Loose weights hang from the far end of a balance beam on two studs, each by a flat tab 1.5 mm thick with a sharp-edged 7.1 mm eye. Measured from the point where the tab must hang, the beam's boss face is 10 mm inward, with an M3 thread 5.2 mm deep along the beam and a 2.4 mm lock nut against the face. The thread's axis lies 1.25 mm below the plane in which the tab must touch. The hanging point sits 223 mm from the fulcrum and has to be set to about 0.02 mm; it carries up to 4.4 N. Pupils hook the weights on and off. That makes 20,000 studs a year.

The tab must always come to rest at the same place, so the stud has a V groove with its root at the hanging point. The root is 2.5 mm in diameter: its top then lies 1.25 mm above the axis, in the required plane, and stays there however the stud is turned.

The thread sets the arm. One turn of M3 is 0.5 mm, so 0.02 mm is about 15 degrees, and the nut then locks it.

I turn it from free-cutting brass in one chucking and nickel it. The outer collar is 4.6 mm, which passes easily through the eye, and its end is chamfered. The inner collar is 8 mm, so that the 7.1 mm eye can't pass over it. It stands as a square shoulder from 2.5 to 4.2 mm inward of the groove's root, behind the V's 5.5 mm mouth. A collar no larger than that mouth would let the eye through: a tab pushed too far would hang on the thread between collar and nut, at least 5.5 mm too near the fulcrum, and its weight would count 2.5% too little. The larger collars add 0.77 g to the two studs, 220 mm from the fulcrum. I ask the ballast's designer to balance that at the pan, 66 mm out on the other side, with 0.77 x 220 / 66 = 2.6 g more. Bending is greatest at the nut, 7.6 mm from the load: 4.4 x 7.6 / 1.34 = 25 MPa in the thread's core, so brass is strong enough. There are no flats; the stud is turned by its collar.

The part in OpenSCAD (millimetres):

```openscad
// Weight stud. The V groove fixes the weight's arm, which the thread sets and the nut locks.
// The stud's axis is z, which points away from the fulcrum. The origin is on the axis at the groove's root, 1.25 mm below the point where the tab hangs.

$fn = 96;

STUD_NECK_D = 2.5;
STUD_MOUTH_D = 5.5;
STUD_D = 8;  // the inner collar, STUD_D, can't pass through the tab's 7.1 mm eye
STUD_THREAD_L = 9;
STUD_X0 = -6.5;

STUD = [
    [0, STUD_X0 - STUD_THREAD_L + 1],
    [1.1, STUD_X0 - STUD_THREAD_L + 1],
    [1.5, STUD_X0 - STUD_THREAD_L + 1.4],
    [1.5, STUD_X0 + 1],
    [STUD_MOUTH_D / 2, STUD_X0 + 2.3],
    [STUD_D / 2, STUD_X0 + 2.3],
    [STUD_D / 2, -2.5],
    [STUD_MOUTH_D / 2, -2.5],
    [STUD_NECK_D / 2, 0],
    [2.3, 2],
    [2.3, 3.8],
    [1.6, 4.5],
    [0, 4.5]
];

rotate_extrude() polygon(STUD);
```
